A mecanum wheel for a toy car is two plates with eight rollers between them. This is the outer plate of the right-handed wheel, the face that buyers see. 200,000 a year.

Origin in the wheel's middle, where the plates meet; z outward.
- Rollers: every 45 degrees, centred 21.5 mm from the axis and tilted 45 degrees. Seen from outside, their outer ends lean anticlockwise.
- Each roller is 10 across and 20.8 long, on a loose steel pin 2 × 26 (±0.1).
- The wheel rolls on a radius of 26.5; nothing else may reach that.
- Inner plate: four sockets, 4.3 across and 1 deep, 11.2 from the axis, with 2 mm tapping screws coming through them.
- Axle: turns the inner plate by a hexagon, and ends at z 0 with a pilot for a 2 mm screw, which holds the wheel and must be reached from outside.
- Worst knock: 30 N on one roller.

The rollers decide the shape. Eight lobes stand out from a skirt of 19.8 mm radius, each square to its roller's axis and 3.4 mm thick. A blind slot in each lobe takes a pin's end. The slots open toward the other plate, so the pins are laid in and trapped when the wheel closes. Pin seats are 26.3 mm long over both plates, which leaves room for the pins' tolerance. A knock near a roller's end falls almost wholly on one end of its pin. With all 30 N there and at least 2 mm of seat, the pressure is 7.5 MPa, low enough for ABS.

Scoops of 5.6 mm radius clear the rollers. Pockets behind them core out the rim, which would otherwise be a thick ring and sink on the visible face.

Four bosses end in 1 mm spigots that enter the inner plate's sockets and carry the drive, so the screws only clamp. The central screw sits on a 1.5 mm floor at the bottom of a 5.4 mm hole. All of it is injection moulded.

CAD program (build123d, mm):

```python
"""Outer plate RH."""

import functools
import math
from build123d import *

DRAFT = 1
WALL = 1.5
PILOT = 1.6
CLEAR = 2.3
BOSS = 4.2
ROLLERS, ROLLER_AT, ROLLER_TILT = 8, 21.5, 45
PIN_D, ROLLER_PIN_L, PIN_FLOAT = 2, 26, 0.3  # the pins are bought cut to 0.1; their seats are longer by the float
PLATE_R, PLATE_Z, SCOOP_R = 19.8, 13, 5.6
LOBE_IN, LOBE_OUT, LOBE_R = 10.7, 14.1, 3.2  # a lobe's faces, along its roller
DIMPLE_FROM, DIMPLE_TO, BADGE_ANGLE = 13.4, (17.2, 13), 11  # the crease between two lobes
RIM_POCKET = (15.6, 18.2, -4, 4)
RIM_WALL = 1.5
DISH_R, DISH_FLOOR_R, DISH_Z, DISH_STEPS = 14.2, 11.4, 9.8, 4
HUB_HOLE, HUB_Z, BOLT_R = 5.4, 10.2, 5.3
WHEEL_SCREW_R, SPIGOT_L = 11.2, 1


def area(points):
    return sum(a[0] * b[1] - b[0] * a[1] for a, b in zip(points, points[1:] + points[:1])) / 2


def outline(points, r=0, plane=Plane.XY):
    """A flat face with rounded corners."""
    face = Face(Wire.make_polygon([(*p, 0) for p in (points if area(points) > 0 else points[::-1])]))
    return plane * (face.fillet_2d(r, face.vertices()) if r else face)


def rect(x0, x1, y0, y1):
    return [(x0, y0), (x1, y0), (x1, y1), (x0, y1)]


def inset(points, by):
    """The outline, moved inward."""
    turn = math.copysign(1, area(points))
    moved = []
    for a, b, c in zip(points[-1:] + points, points, points[1:] + points[:1]):
        u, v = (Vector(*b) - Vector(*a)).normalized(), (Vector(*c) - Vector(*b)).normalized()
        k = turn * by / (1 + u.dot(v))
        moved.append((b[0] - (u.Y + v.Y) * k, b[1] + (u.X + v.X) * k))
    return moved


def block(points, z0, z1, r=0, draft=DRAFT, shift=0):
    """A pad or pocket with its outline at z0, narrowing toward z1, where it may be shifted along x."""
    lean = abs(z1 - z0) * math.tan(math.radians(draft))
    low, high = [(*p, z0) for p in points], [(x + shift, y, z1) for x, y in inset(points, lean)]
    sides = [[low[k - 1], low[k], high[k], high[k - 1]] for k in range(len(points))]
    pad = Solid(Shell([Face(Wire.make_polygon(p)) for p in [low, high, *sides]])).fix()
    return pad.fillet(r, [e for e in pad.edges() if abs(e.center().Z - (z0 + z1) / 2) < 0.001]) if r else pad


def rod(a, b, d, end_d=None):
    way = Vector(b) - Vector(a)
    plane = Plane(a, z_dir=way)
    return Solid.make_cone(d / 2, end_d / 2, way.length, plane) if end_d else Solid.make_cylinder(d / 2, way.length, plane)


def post(x, y, z0, z1, d, draft=DRAFT):
    """A boss or cored hole of diameter d at z0, narrowing toward z1."""
    return rod((x, y, z0), (x, y, z1), d, d - 2 * abs(z1 - z0) * math.tan(math.radians(draft)) if draft else None)


def hole(x, y, z0, z1, d):
    return rod((x, y, z0), (x, y, z1), d)


def pilot(mouth, end):
    """A cored hole for a tapping screw."""
    return rod(mouth, end, PILOT + 0.08, PILOT + 0.08 - (Vector(end) - Vector(mouth)).length / 45)


def turned(points, a=(0, 0, 0), way=(0, 0, 1)):
    """A half section (radius, length), turned about the line from a."""
    return Plane(a, z_dir=way) * Solid.revolve(outline(points, plane=Plane.XZ), 360, Axis.Z)


ROLLER_FRAME = Plane((ROLLER_AT, 0, 0), x_dir=(1, 0, 0), z_dir=(0, math.sin(math.radians(ROLLER_TILT)), math.cos(math.radians(ROLLER_TILT))))
ROUND_WHEEL = [Rot(0, 0, k * 360 / ROLLERS) for k in range(ROLLERS)]
WHEEL_SCREWS = [(WHEEL_SCREW_R * math.cos(k * math.pi / 2), WHEEL_SCREW_R * math.sin(k * math.pi / 2)) for k in range(4)]


def roller_scoop(grow=0):
    """Room for one roller, open toward the other plate."""
    r = SCOOP_R + grow
    with BuildPart() as scoop:
        with BuildSketch(ROLLER_FRAME.offset(LOBE_IN + grow)):
            with BuildLine():
                ThreePointArc((-r, 0), (0, -r), (r, 0))
                Polyline((r, 0), (r + 1, 14), (-r - 0.4, 14), (-r, 0))
            make_face()
        extrude(amount=-20)
    return scoop.part


def pin_slot():
    """The blind seat of a roller pin."""
    r, end = PIN_D / 2 + 0.05, (ROLLER_PIN_L + PIN_FLOAT) / 2
    with BuildPart() as slot:
        with BuildSketch(ROLLER_FRAME.offset(end)):
            with BuildLine():
                ThreePointArc((-r, 0), (0, -r), (r, 0))
                Polyline((r, 0), (r, r), (-r, r), (-r, 0))
            make_face()
        extrude(amount=-4)
        with BuildSketch(Plane(ROLLER_FRAME.origin, x_dir=ROLLER_FRAME.y_dir, z_dir=(1, 0, 0))):
            Polygon((r, end), (r, end - 4), (r + 4.1, end - 4), align=None)
        extrude(amount=r, both=True)
    return slot.part


def rim_pocket(grow=0):
    """Its roof follows the dimple over it."""
    slope = Plane((17.3, -2.2, PLATE_Z - 3.6), z_dir=(0.66, -0.56, 0.5))
    return block(inset(rect(*RIM_POCKET), -grow), -0.1, PLATE_Z - RIM_WALL + grow, 0.6, 0.6).split(slope.offset(grow), Keep.BOTTOM)


@functools.cache
def wheel_rim():
    """What both plates of a right-handed wheel share: a dimpled skirt with eight lobes."""
    with BuildPart() as lobe:
        with BuildSketch(ROLLER_FRAME.offset(LOBE_IN)) as side:
            Polygon((-8, -6.4), (-3.6, -6.4), (LOBE_R + 1.3, -0.6), (-6.4, 7.8), (-8, 7.8), align=None)
            fillet(side.vertices().sort_by(Axis.X)[-1], LOBE_R)
        extrude(amount=LOBE_OUT - LOBE_IN)
        split(bisect_by=Plane.XY.offset(PLATE_Z), keep=Keep.BOTTOM)
        top = [e for e in lobe.faces().sort_by(Axis(ROLLER_FRAME.origin, ROLLER_FRAME.z_dir))[-1].edges() if e.center().X > ROLLER_AT - 2.5]
        fillet(top, 0.9)
    # One flank of each dimple is the lobe's outer face, the other covers the next roller
    reach = LOBE_OUT * math.sqrt(2)
    start, end = Vector(DIMPLE_FROM, reach - PLATE_Z, PLATE_Z), Vector(*DIMPLE_TO, reach - DIMPLE_TO[1])
    crease = Plane(start - (end - start) * 0.2, z_dir=end - start)
    flanks = [crease.to_local_coords(crease.origin + way) for way in (Vector(1, 0, 0), Vector(-0.1, 1, 0))]
    with BuildPart() as dimple:
        with BuildSketch(crease) as vee:
            Polygon((0, 0), *(tuple(Vector(f.X, f.Y).normalized() * 24)[:2] for f in flanks), align=None)
            fillet(vee.vertices().sort_by_distance((0, 0, 0))[0], 1.5)
        extrude(amount=22, dir=crease.z_dir)
    with BuildPart() as rim:
        with BuildSketch(Plane.XZ):
            with BuildLine():
                Polyline((PLATE_R, PLATE_Z - 1.6), (PLATE_R + 0.25, 0), (0, 0), (0, PLATE_Z), (PLATE_R - 1.6, PLATE_Z))
                RadiusArc((PLATE_R - 1.6, PLATE_Z), (PLATE_R, PLATE_Z - 1.6), 1.75)
            make_face()
        revolve()
        add([turn * dimple.part for turn in ROUND_WHEEL], mode=Mode.SUBTRACT)
        add([turn * lobe.part for turn in ROUND_WHEEL])
        add([turn * roller_scoop() for turn in ROUND_WHEEL], mode=Mode.SUBTRACT)
        add([turn * pin_slot() for turn in ROUND_WHEEL], mode=Mode.SUBTRACT)
        add([turn * rim_pocket() for turn in ROUND_WHEEL], mode=Mode.SUBTRACT)
        badge = block([(15.1, -2), (17.7, -1.5), (17.7, 2.2), (15.1, 2.4)], PLATE_Z - 0.3, PLATE_Z + 0.2, draft=30)
        add([turn * Rot(0, 0, BADGE_ANGLE) * badge for turn in ROUND_WHEEL])
    return rim.part


def handed_rim(hand):
    return wheel_rim() if hand > 0 else wheel_rim().mirror(Plane.XZ)


hand = 1

rise, run = (PLATE_Z - DISH_Z) / DISH_STEPS, (DISH_R - DISH_FLOOR_R) / DISH_STEPS
steps = [p for k in range(DISH_STEPS) for p in ((DISH_FLOOR_R + k * run, DISH_Z + k * rise), (DISH_FLOOR_R + k * run + 0.3, DISH_Z + (k + 1) * rise))]
with BuildPart() as plate:
    add(handed_rim(hand))
    add(turned([(0, HUB_Z), (7.4, HUB_Z), (8.6, DISH_Z), *steps, (steps[-1][0], PLATE_Z + 1), (0, PLATE_Z + 1)]), mode=Mode.SUBTRACT)
    with Locations((0, 0, HUB_Z - 0.5)), PolarLocations(BOLT_R, 6, 30):
        Sphere(1.1)
    add(turned([(4.1, -1), (14.4, -1), (14.1, DISH_Z - 0.6), (12, DISH_Z - 1.6), (4.3, DISH_Z - 1.3)]), mode=Mode.SUBTRACT)
    add([post(x, y, DISH_Z - 0.5, -SPIGOT_L, BOSS + 0.3) for x, y in WHEEL_SCREWS])
    add([Rot(0, 0, 90 * k) * block(rect(WHEEL_SCREW_R, 15, -0.8, 0.8), DISH_Z - 0.4, 0) for k in range(4)])
    add([pilot((x, y, -SPIGOT_L), (x, y, DISH_Z - 2)) for x, y in WHEEL_SCREWS], mode=Mode.SUBTRACT)
    add([post(0, 0, HUB_Z + 0.5, WALL, HUB_HOLE), hole(0, 0, 0, WALL, CLEAR)], mode=Mode.SUBTRACT)

result = plate.part
```
